- Two of these guide a heavy hatch into place from below, so that its screws find their threads.
- Datum: the hatch's upper face, heights upward.
- Hatch: 5 mm steel with reamed 6.00 mm holes; nothing may stand out below it.
- Frame above: 8.5 mm holes that end 18.7 mm over the datum when the hatch is shut.
- Hatch and load weigh 22 kg and come up on a jack, up to 3 mm out of place.
- The hatch's screws are countersunk M6 in 6.6 mm holes.
- The pins stand 264 mm apart, one at each side of the hatch. Level with their midpoint is a screw at each side, 126.5 mm from it; the farthest screws are 264 mm from it.
- Wet underside of a vehicle, rarely opened.
- 200 a year.

To catch a hatch that is 3 mm out, the tip must be small: 1 mm radius in a hole of 4.25 mm radius allows 3.25 mm. From there a cone 7 mm long widens to the 8 mm body. The body leaves 0.25 mm all round, less than the 0.3 mm round the M6 screws, but the hatch can still turn on its pins: 0.25 x 264 / 132 = 0.5 mm at the farthest screws, which may then miss their threads. So the two screws level with the pins' midpoint go in first; there, shift and turn together come to 0.28 mm at most. Drawn snug, their countersunk heads centre the hatch, and the other screws start.

The pin rises 18 mm and stops 0.7 mm short of the hole's end, so it never holds the hatch open. Below, a shank of 6.02 mm presses into the 6.00 mm hole. It is 5 mm long, flush with the hatch's underside, and the step to 8 mm sets its depth.

I turn it from 304 bar in one go; it stays wet for years and still has to slide out.

The model, in CadQuery:

```python
"""Guide pin. Its cone brings the hatch onto its screw holes."""

import cadquery as cq

HATCH_T = 5
GUIDE_PIN = (8, 18)
GUIDE_SHANK = 6
PIN_GRIP = 0.02
LEAD_IN = 0.4

(d, length), shank_r = GUIDE_PIN, (GUIDE_SHANK + PIN_GRIP) / 2

result = (
    cq.Workplane("XZ")
    .polyline(
        [
            (0, -HATCH_T),
            (shank_r - LEAD_IN, -HATCH_T),
            (shank_r, -HATCH_T + LEAD_IN),
            (shank_r, 0),
            (d / 2, 0),
            (d / 2, length - 7),
            (1, length),
            (0, length),
        ]
    )
    .close()
    .revolve(360, (0, 0), (0, 1))
)
```
